At the top of a toy's folding mast, a two-part head holds a solar module and a small energy cell; this is its right half, 200,000 a year. From the mast's top pivot (x forward, z up, mm) it turns on a 3.0 peg that ends 5.25 from the centre plane beside a 7.6 wide mast, and on a post's 3.0 peg at (14, 3.5), which runs from 5.25 to 7.2; the mast's joint folds down between walls 10.8 apart. The cell, 7.2 across and 14 long, lies crosswise at (14.25, 14.8) with a socket 5.9 wide and 4.5 high ahead of it and a plug no larger in section behind it, which reaches back to x 4.15, both centred at z 13.5, and lifts out by hand; the module's legs, 14.7 apart, snap on from above at (5.05, 8.8) or (22.45, 8.8) by 40° cones 3.2 across and 0.7 high, with up to 13 N, and at the forward place a 45° pip, 0.6 high and 4.2 from the cone, must click on this half. When the toy is shut, a rib of its shell at x -5.55 reaches in to 7.5 from the centre plane, over a lug at the rear of this half, and locks the folded mast; its underside is at z 4.9.

Pegs that can't be sprung apart call for a head that closes over them, so it is split at the centre plane. Each half is an ABS moulding; this one has the dowels and the barbed clip.

The cheek's outside is 7.2 mm from centre, 0.15 mm inside the module's leg, with a 1.3 mm wall. The ear on the mast's peg ends at 5.25 mm so that it drops between the walls, and a 0.7 mm bevel leads it in. Both pivot bores are 3.2 mm.

Each cone has a countersunk seat, with a ramp above it that spreads the leg gradually as the module is pushed down. Round the forward seat, dimples every 22.5° take the pip. A lug at the rear stops a leg of the tilted module, and the shell's rib shuts over it to keep the mast folded.

The cell drops into an open seat 7.4 mm wide. Two ribs grip its socket between a ledge and a 0.8 mm barb, and the cheeks spread to let it in or out.

CAD program (CadQuery, mm):

```python
"""Right head."""

import math
import cadquery as cq

WALL, RIB, DRAFT = 1.3, 1.2, 1.0
PLAY = 0.2  # clearance of pivots
SNUG = 0.1  # gap round a dowel, and round a piece that two halves close on
PEG_D, PEG_LENGTH = 2.0, 2.4  # dowels that locate two halves
CLIP_WIDTH, BARB = 2.0, 0.5  # clips hold two halves shut; each has its x, z, thickness, and the depths of wall and ledge
PIVOT_D = 3.0
SPINE_IN = 5.4
MAST_FOOT = (58.0, 13.5)
POST_FOOT = (72.0, 17.0)
ARM = 34.5
MAST_SWING = 78  # from upright to folded
MAST_HALF = 3.8
MAST_R = 3.3
POST_OUT = 5.25


def swung(foot, ahead, along, angle):
    """Where a point of the mast or post lies, (x, z), when it leans back by angle."""
    c, s = math.cos(math.radians(angle)), math.sin(math.radians(angle))
    return foot[0] + ahead * c - along * s, foot[1] + ahead * s + along * c


ELBOW, POST_TOP = swung(MAST_FOOT, 0, ARM, MAST_SWING), swung(POST_FOOT, 0, ARM, MAST_SWING)
TILT_X, TILT_Z = (29.3, 46.7), 29.5  # the solar module's carrier, which has the two legs, clips on either way round
HEAD_OUT = 7.2
HEAD_SIDE = [(17.5, 24.9), (48, 24.9, 7), (54, 32, 8), (52.5, 39, 4), (46.7, 42), (45.3, 42), (41.8, 37), (35.2, 37), (31.7, 42), (29.3, 42), (22.5, 39.5, 6), (17.5, 34.4, 2)]
HEAD_ROOM = [(18.8, 26.2), (31, 26.2), (31, 15), (60, 15), (60, 45), (26.5, 45), (26.5, 39.6), (23.2, 38.3), (18.8, 33.9)]
HEAD_RINGS = ((31.0, 5.6, 3.2), (26.9, 3.4, 1.4))  # z, outside, bore
HEAD_LUG = [(17.3, 23.3), (20.2, 23.3), (20.2, 25.3), (17.3, 25.3)]  # the tilted carrier's leg stops on it, and the shell's rib shuts over it
EAR_LEAD = 0.7  # a bevel leads the ear on the mast's peg in between the walls that it folds down into
HEAD_PEGS, HEAD_CLIP = ((22, 29.4), (33.2, 29.3)), (25, 35.4, 1.8, HEAD_OUT - WALL, 3.4)
TILT_RANGE = {"station": 46, "truck": 132}  # degrees that the module tilts at the rear place, where the head's lug stops it, and at the forward one
CLICK_AT, CLICK_STEP = (-3.2, -2.7), 22.5  # a pip on the right leg clicks from dimple to dimple
CLICK_DEPTH, CLICK_TIP, CLICK_SLOPE = 0.6, 0.3, 45
GUIDE_WIDTH, GUIDE_DEPTH, GUIDE_Z = 2.4, 0.4, (35.0, 42.0)  # a ramp leads each stub down to its seat
MODULE_AT = (38.5, 35.5)
MODULE_D = 7.2
MODULE_DROP = 1.3  # the cell's plug and socket lie this far below its axis
MODULE_RIBS, MODULE_BARB, MODULE_HOLD = (43.2, 46.7), 0.8, 55  # each has a ledge under the cell's socket, and over it a barb of this height and slope
LEG_IN, LEG_OUT = 7.35, 8.7
STUB, STUB_D, STUB_SLOPE, STUB_BORE = 0.7, 3.2, 40, 2.0  # cones: they spread the legs as the module is pushed on or pulled off
SOCKET = (4.5, 5.9, 6.0)


def lean(height, angle=DRAFT):
    return abs(height) * math.tan(math.radians(angle))


def outline(workplane, corners, inset=0.0):
    """A closed wire through the corners, with their radii, moved inward by inset."""
    area = sum(p[0] * q[1] - p[1] * q[0] for p, q in zip(corners, [*corners[1:], corners[0]]))
    corners = list(corners if area > 0 else corners[::-1])
    spots, ends = [cq.Vector(c[0], c[1], 0) for c in corners], []
    for k, corner in enumerate(corners):
        before, after = (spots[k] - spots[k - 1]).normalized(), (spots[(k + 1) % len(spots)] - spots[k]).normalized()
        turn = math.atan2(before.cross(after).z, before.dot(after))
        inward = cq.Vector(0, 0, 1).cross(before + after).normalized()
        tip = spots[k] + inward * (inset / math.cos(turn / 2))
        if len(corner) == 2:
            ends.append((tip,))
            continue
        radius = max(corner[2] - math.copysign(1, turn) * inset, 0.15)
        run, rise = radius * math.tan(abs(turn) / 2), math.copysign(radius / math.cos(turn / 2) - radius, turn)
        ends.append((tip - before * run, tip + inward * rise, tip + after * run))
    wire = workplane.moveTo(ends[0][0].x, ends[0][0].y)
    for here, there in zip(ends, [*ends[1:], ends[0]]):
        if len(here) == 3:
            wire = wire.threePointArc(here[1], here[2])
        wire = wire.lineTo(there[0].x, there[0].y)
    return wire.close()


def box(u0, u1, v0, v1):
    return [(u0, v0), (u1, v0), (u1, v1), (u0, v1)]


def side(corners, depth=0.0, inset=0.0):
    """A wire of (x, z) at that depth; it extrudes outward."""
    return outline(cq.Workplane("XZ", origin=(0, -depth, 0)), corners, inset)


def cross(corners, x=0.0, skew=0.0):
    """A wire of (depth, z) at that x; it extrudes forward. skew swings its outer edge forward, for draft."""
    workplane = cq.Workplane("YZ", origin=(x, 0, 0)).transformed(rotate=(0, skew, 0))
    return outline(workplane, [(-depth, z) for depth, z in corners])


def loft(sections):
    return cq.Workplane(obj=cq.Solid.makeLoft([section.val() for section in sections], True))


def drafted(corners, root, tip, inset=0.0, angle=DRAFT, bevel=0.0):
    """A prism that narrows from root to tip, with a bevel round its tip."""
    neck = tip - math.copysign(bevel, tip - root)
    narrow = inset + lean(neck - root, angle)
    return loft([side(corners, root, inset), side(corners, neck, narrow), *([side(corners, tip, narrow + bevel)] if bevel else [])])


def pin(diameter, root, tip, lead=0.0, angle=0.0):
    """The (radius, length) profile of a pin, boss or hole that narrows to its tip, with a lead-in."""
    end = diameter / 2 - lean(tip - root, angle)
    return [(0, root), (diameter / 2, root), *([(end, tip - math.copysign(lead, tip - root))] if lead else []), (end - lead, tip), (0, tip)]


def about_y(x, z, profile):
    """Revolve a (radius, depth) profile crosswise, at x and z."""
    return (
        cq.Workplane("XY", origin=(x, 0, z))
        .polyline([(r, -depth) for r, depth in profile])
        .close()
        .revolve(360, (0, 0, 0), (0, 1, 0))
    )


def peg(x, z, root):
    """A boss from the wall at root to the seam, with the dowel on it."""
    boss = about_y(x, z, pin(PEG_D + 0.6 + 2 * lean(root, 0.6), root, 0, angle=0.6))
    return boss.union(about_y(x, z, pin(PEG_D - SNUG, 0.5, -PEG_LENGTH, 0.3)))


def clip(x, z, thickness, wall, ledge):
    """A barbed arm from the wall."""
    half, low, catch = CLIP_WIDTH / 2, z - thickness, -ledge - SNUG
    arm = [(wall + 0.3, z), (catch, z), (catch, z + BARB), (catch - 0.4, z + BARB), (catch - 1.3, z - 0.2), (catch - 1.3, low), (wall + 0.3, low - lean(wall + ledge, 1.5))]
    return loft([cross(arm, x - half, skew=-0.6), cross(arm, x + half, skew=0.6)])


def clip_window(x, z, _, wall, ledge):
    """The slot through which a clip's barb is moulded, and is pushed free."""
    half, end = CLIP_WIDTH / 2 + 0.15, -ledge - SNUG
    return drafted(box(x - half, x + half, z, z + 1.25), wall + 2.5, end, -lean(wall + 2.5 - end, 0.6), 0.6)


def here(corners):
    """Places on the head, measured from the mast's top pivot."""
    return [(x - ELBOW[0], z - ELBOW[1], *rest) for x, z, *rest in corners]


def cone(diameter, slope, height, play=0.0):
    """The profile of a cone on a carrier's leg, of that diameter at its tip, or with play of its seat"""
    tip, root = HEAD_OUT - height - play, LEG_IN + 0.15
    return [(0, tip), (diameter / 2, tip), (diameter / 2 + lean(root - tip, 90 - slope), root), (0, root)]


def pip(play=0.0):
    return cone(CLICK_TIP, CLICK_SLOPE, CLICK_DEPTH, play)


def stub(play=0.0):
    return cone(STUB_D - 2 * lean(STUB, 90 - STUB_SLOPE), STUB_SLOPE, STUB, play)


def stub_seat(x, z, ramp, sunk):
    """The countersunk hole for a carrier's stub, and the ramp that leads down to it between two heights"""
    low, high = ramp
    guide = [(HEAD_OUT + 0.2, low), (HEAD_OUT, low), (HEAD_OUT - sunk, high), (HEAD_OUT - sunk, high + 0.5), (HEAD_OUT + 0.2, high + 0.5)]
    return (
        about_y(x, z, stub(0.02))
        .union(about_y(x, z, pin(STUB_BORE, HEAD_OUT - WALL - 0.5, HEAD_OUT)))
        .union(cross(guide, x - GUIDE_WIDTH / 2).extrude(GUIDE_WIDTH))
    )


def module_rib(x):
    """A ledge under the rechargeable cell's socket and a barb over it; the head's cheeks spread as the cell clicks in"""
    middle, root = MODULE_AT[1] - MODULE_DROP - ELBOW[1], HEAD_OUT - WALL + 0.3
    low, high, flank, tip = middle - SOCKET[0] / 2 - 0.05, middle + SOCKET[0] / 2, SOCKET[1] / 2 + SNUG, SOCKET[1] / 2 - MODULE_BARB
    crest = high + lean(flank - tip, 90 - MODULE_HOLD)
    section = [(root, low - RIB), (1.5, low - RIB + 0.1), (1.5, low - 0.02), (flank, low), (flank, high), (tip, crest), (tip, crest + 0.2), (flank + SNUG, crest + 1.6), (root, crest + 1.65)]
    return loft([cross(section, x - ELBOW[0], skew=-0.6), cross(section, x + RIB - 0.1 - ELBOW[0], skew=0.6)])


inside, back, low = HEAD_OUT - WALL, HEAD_SIDE[0][0], HEAD_SIDE[0][1]
seat, level = (MODULE_D + PLAY) / 2, MODULE_AT[1]


def ear(x, z, r):
    return here([(x - r, z - r, r - 0.4), (x + r, z - r, r - 0.4), (x + r + 1.6, low + 1.2), (x - r, low + 1.2)])


part = (
    drafted(here(HEAD_SIDE), 0, HEAD_OUT, bevel=0.3)
    .cut(drafted(here(HEAD_ROOM), -1, inside))
    .union(drafted(here(HEAD_LUG), 0, LEG_OUT, angle=0.6))
    .union(drafted(ear(*ELBOW, MAST_R), MAST_HALF + 0.15, POST_OUT, angle=0, bevel=EAR_LEAD))
    .union(side(ear(*POST_TOP, PIVOT_D), SPINE_IN).extrude(HEAD_OUT - 0.35 - SPINE_IN))
)
for z, outside, bore in HEAD_RINGS:
    section = [(back + 0.6, bore / 2), (back + 0.6, outside / 2), (back - 1, outside / 2, 0.3), (back - 1, bore / 2, 0.3)]
    ring = outline(cq.Workplane("XZ", origin=(-ELBOW[0], 0, z - ELBOW[1])), section).revolve(180, (0, 0, 0), (1, 0, 0))
    part = part.union(ring)
for x, z, bore in here([(*ELBOW, PIVOT_D + PLAY), (*POST_TOP, PIVOT_D + PLAY), (*MODULE_AT, 2 * seat)]):
    part = part.cut(cq.Workplane("XZ", origin=(x, -MAST_HALF, z)).circle(bore / 2).extrude(HEAD_OUT + 1 - MAST_HALF))
tilts = here([(x, TILT_Z) for x in TILT_X])
for tilt in tilts:
    part = part.cut(stub_seat(*tilt, [z - ELBOW[1] for z in GUIDE_Z], GUIDE_DEPTH))
for k in range(round(TILT_RANGE["truck"] / CLICK_STEP) + 1):
    part = part.cut(about_y(*swung(tilts[1], *CLICK_AT, -k * CLICK_STEP), pip(0.02)))
# The cell drops into open seats
part = part.cut(side(here(box(MODULE_AT[0] - seat, MODULE_AT[0] + seat, level, level + seat)), MAST_HALF).extrude(HEAD_OUT))
for x in MODULE_RIBS:
    part = part.union(module_rib(x))
for at in here(HEAD_PEGS):
    part = part.union(peg(*at, inside + 0.3))
part = part.union(clip(*here([HEAD_CLIP])[0])).cut(clip_window(*here([HEAD_CLIP])[0]))

result = part
```
